- Holds brushes and terminals of a 12 V, 10 A motor and insulates them from its steel case. 500,000 a year.
- Datum: the steel rear cover's inner face, z toward the rotor. The case's bore is 39 mm.
- Cover: 1.2 mm thick; two 2.5 mm holes at y = ±16; openings 7.4 mm wide from x = ±15.8 outward; four air vents on a 25 mm circle.
- Commutator: 11 mm across. A slinger, 11.4 mm, turns at the cover.
- Brushes lie along ±y at z = 5.9, on bronze leaves 0.2 mm thick and 6.6 mm wide, rooted at x = 7 to 12, 4.4 mm from the x axis. Each leaf must stop after 3.5 mm of wear.
- Brass terminals, with the leaves' feet under them, rest at z = 10.1, with 2 mm rivets at x = ±13.7. Their 4.8 x 0.5 mm tabs leave rearward at x = ±17.3. Ears on each tab, 6.6 mm across, stand on the carrier at z = 0 and bear the pull of a plug; a stake in the tab, behind the carrier at z = -2.2, bears its push.
- Each brush's pigtail is welded to its terminal before the cover goes on: a welding electrode must reach x = ±8.8 from behind.

Live brass passes through a steel cover, so the part has to insulate, stay stiff when warm and resist fire: glass-filled nylon, V0 grade. Everything is shaped along z, so a two-plate mould makes it.

The body is a dish, 38.8 mm across, with a 1.4 mm floor and a 14 mm hole that clears the slinger. Two pedestals raise the terminals to 10.1 mm. Under each 2.1 mm deck a 4.2 mm pocket lets the rivet be rolled over from behind. Each tab runs down a channel and through a shroud that stands 2.2 mm into the cover's opening, 1 mm past the steel.

A cheek and a rib wedge each leaf's root, and their draft pinches it as it is pushed down. A 2 mm post catches the leaf's tip when the brush is worn. A 3.4 mm wide slot across the floor lets the electrode in, and the vents repeat the cover's.

Two 2.4 mm posts pass through the cover and are hot-staked into 4 mm heads. The program draws them staked; they leave the mould plain and 3.3 mm long, as a head of 9.4 mm³ takes 2.1 mm of post beyond the 1.2 mm cover.

CAD program (CadQuery, mm):

```python
"""Brush carrier. The posts are hot-staked behind the cover."""

import math
import cadquery as cq

LEAD_IN = 0.3
EDGE_BREAK = 0.2
CORNER_R = 0.3
DRAFT = 0.5
COVER_T = 1.2
AIR_PCD = 25
AIR_W = 4
AIR_ARC = 10
AIR_ANGLES = [66, 114, 246, 294]
POST_Y = 16
POST_D = 2.4
POST_HEAD_D = 4
POST_HEAD_H = 0.8
CARRIER_D = 38.8
CARRIER_WALL = 1.4
CARRIER_H = 10.1
CARRIER_HOLE = 14
PEDESTAL_X = 10.8
PEDESTAL_W = 7.2
DECK_T = 2.1
POCKET_D = 4.2  # room for the rivet's anvil
CHEEK_T = 1  # the leaf's root is wedged between cheek and rib, which spares its fold
CHEEK_R = 0.7
RIB_T = 1.2
RIB_L = 3
WEAR_STOP = (-5.6, -5.8)  # catches the leaf's tip after 3.5 of wear, before the pigtail meets the bars
WEAR_STOP_D = 2
WEAR_STOP_H = 7
ELECTRODE_W = 3.4  # way in for the lower welding electrode
CHANNEL_X = (15.9, 18.3)
CHANNEL_WALL = 0.95
CHANNEL_T = 1.2
CHANNEL_W = 6.7
SHROUD_X = 15.9  # insulates the terminal where it passes the cover
SHROUD_H = 2.2
TAB_PLAY = 0.06
TAB_W = 4.8
TAB_T = 0.5
TAB_X = 17.3
PLATE_END_X = 7.3  # stands free of the pedestal, as a tag for the pigtail's weld
RIVET_X = 13.7
RIVET_HOLE = 2.1
ARM_T = 0.2
ARM_ROOT_Y = 4.4
ARM_DROP = 0.9  # from the foot to the leaf's edge
ARM_W = 6.6
PIGTAIL_WELD_X = 8.8  # in the middle of the terminal's tag


def curved_slots(pcd, width, arc, angles):
    def polar(radius, angle):
        return radius * math.cos(math.radians(angle)), radius * math.sin(math.radians(angle))

    inner, outer = (pcd - width) / 2, (pcd + width) / 2
    slots = cq.Workplane("XY")
    for angle in angles:
        start, end = angle - arc / 2, angle + arc / 2
        slots = (
            slots.moveTo(*polar(inner, start))
            .threePointArc(polar(inner, angle), polar(inner, end))
            .tangentArcPoint(polar(outer, end), relative=False)
            .threePointArc(polar(outer, angle), polar(outer, start))
            .tangentArcPoint(polar(inner, start), relative=False)
            .close()
        )
    return slots


def leaf_seat():
    """Cheek, rib and wear stop for the leaf at +x. The draft of cheek and rib pinches it toward its lower edge."""
    rib_h = CARRIER_H - ARM_DROP
    lean = (rib_h - ARM_W) * math.tan(math.radians(DRAFT))
    cheek_w = ARM_ROOT_Y - ARM_T / 2 + lean
    cheek = (
        cq.Workplane("XY")
        .center(PEDESTAL_X + CHEEK_T / 2, -cheek_w / 2)
        .rect(CHEEK_T, cheek_w)
        .extrude(CARRIER_H, taper=DRAFT)
        .faces(">Z").edges("<Y").fillet(CHEEK_R)
    )
    rib = (
        cq.Workplane("XY")
        .center(PLATE_END_X + RIB_T / 2, -ARM_ROOT_Y - ARM_T / 2 + lean - RIB_L / 2)
        .rect(RIB_T, RIB_L)
        .extrude(rib_h, taper=DRAFT)
        .faces(">Z").edges(">Y").chamfer(LEAD_IN)
    )
    wear_stop = (
        cq.Workplane("XY")
        .center(*WEAR_STOP)
        .circle(WEAR_STOP_D / 2)
        .extrude(WEAR_STOP_H, taper=DRAFT)
    )
    return cheek.union(rib).union(wear_stop)


def moulded_carrier(post_length):
    """The carrier with plain posts. Its back is at z = 0."""
    outer, lean = CARRIER_D / 2, CARRIER_H * math.tan(math.radians(2 * DRAFT))
    largest = cq.selectors.RadiusNthSelector(-1)
    carrier = (
        cq.Workplane("XZ")
        .polyline([
            (CARRIER_HOLE / 2, 0), (outer, 0), (outer - lean, CARRIER_H), (outer - CARRIER_WALL + lean, CARRIER_H),
            (outer - CARRIER_WALL, CARRIER_WALL), (CARRIER_HOLE / 2, CARRIER_WALL)])
        .close()
        .revolve(360, (0, 0, 0), (0, 1, 0))
        .faces(">Z").edges(largest).fillet(CORNER_R)
        .faces("|Z").faces(">Z[-2]").edges(largest).fillet(CARRIER_WALL / 2)
    )
    pedestals = (
        cq.Workplane("XY")
        .polarArray(PEDESTAL_X, 0, 360, 2)
        .rect(outer - CARRIER_WALL / 2 - PEDESTAL_X, PEDESTAL_W, centered=(False, True))
        .extrude(CARRIER_H, taper=DRAFT)
    )
    channel_walls = (
        cq.Workplane("XY")
        .polarArray(CHANNEL_X[0], 0, 360, 2)
        .rect(CHANNEL_X[1] - CHANNEL_X[0], CHANNEL_W + 2 * CHANNEL_WALL, centered=(False, True))
        .extrude(CARRIER_H, taper=DRAFT)
    )
    seat = leaf_seat()
    shrouds = (
        cq.Workplane("XY")
        .polarArray(SHROUD_X, 0, 360, 2)
        .rect(outer, PEDESTAL_W, centered=(False, True))
        .extrude(-SHROUD_H)
        .intersect(cq.Workplane("XY").circle(outer).extrude(-SHROUD_H))
    )
    posts = (
        cq.Workplane("XY")
        .pushPoints([(0, POST_Y), (0, -POST_Y)])
        .circle(POST_D / 2)
        .extrude(-post_length)
    )
    carrier = (
        carrier.union(pedestals)
        .union(channel_walls)
        .union(seat)
        .union(seat.rotate((0, 0, 0), (0, 0, 1), 180))
        .union(shrouds)
        .union(posts)
    )

    air = curved_slots(AIR_PCD, AIR_W, AIR_ARC, AIR_ANGLES).extrude(CARRIER_WALL)
    electrode = (
        cq.Workplane("XY")
        .slot2D(2 * PIGTAIL_WELD_X + ELECTRODE_W, ELECTRODE_W)
        .extrude(CARRIER_WALL)
    )
    rivets = cq.Workplane("XY").pushPoints([(RIVET_X, 0), (-RIVET_X, 0)])
    pockets = rivets.circle(POCKET_D / 2).extrude(CARRIER_H - DECK_T, taper=DRAFT)
    rivet_holes = (
        cq.Workplane("XY")
        .pushPoints([(RIVET_X, 0), (-RIVET_X, 0)])
        .circle(RIVET_HOLE / 2)
        .extrude(CARRIER_H)
    )
    carrier = carrier.cut(air).cut(electrode).cut(pockets).cut(rivet_holes)

    # Each terminal comes down a wide channel, and a funnel leads its tab through the shroud
    flare = 2 * CARRIER_H * math.tan(math.radians(DRAFT))
    channel = (
        cq.Workplane("XY", origin=(TAB_X, 0, 0))
        .rect(CHANNEL_T, CHANNEL_W)
        .workplane(offset=CARRIER_H)
        .rect(CHANNEL_T + flare, CHANNEL_W + flare)
        .loft()
    )
    slot = (TAB_T + TAB_PLAY) / 2
    funnel = (
        cq.Workplane("XZ")
        .polyline([
            (TAB_X - slot - EDGE_BREAK, 0), (TAB_X - slot, -2 * LEAD_IN), (TAB_X - slot, -SHROUD_H),
            (TAB_X + slot, -SHROUD_H), (TAB_X + slot, -2 * LEAD_IN), (TAB_X + slot + EDGE_BREAK, 0)])
        .close()
        .extrude((TAB_W + TAB_PLAY) / 2, both=True)
    )
    for angle in (0, 180):
        carrier = (
            carrier.cut(channel.rotate((0, 0, 0), (0, 0, 1), angle))
            .cut(funnel.rotate((0, 0, 0), (0, 0, 1), angle))
        )
    return carrier


post_heads = (
    cq.Workplane("XY", origin=(0, 0, -COVER_T))
    .pushPoints([(0, POST_Y), (0, -POST_Y)])
    .circle(POST_HEAD_D / 2)
    .extrude(-POST_HEAD_H)
    .faces("<Z").edges().fillet(POST_HEAD_H - CORNER_R)
)

result = moulded_carrier(COVER_T).union(post_heads)
```
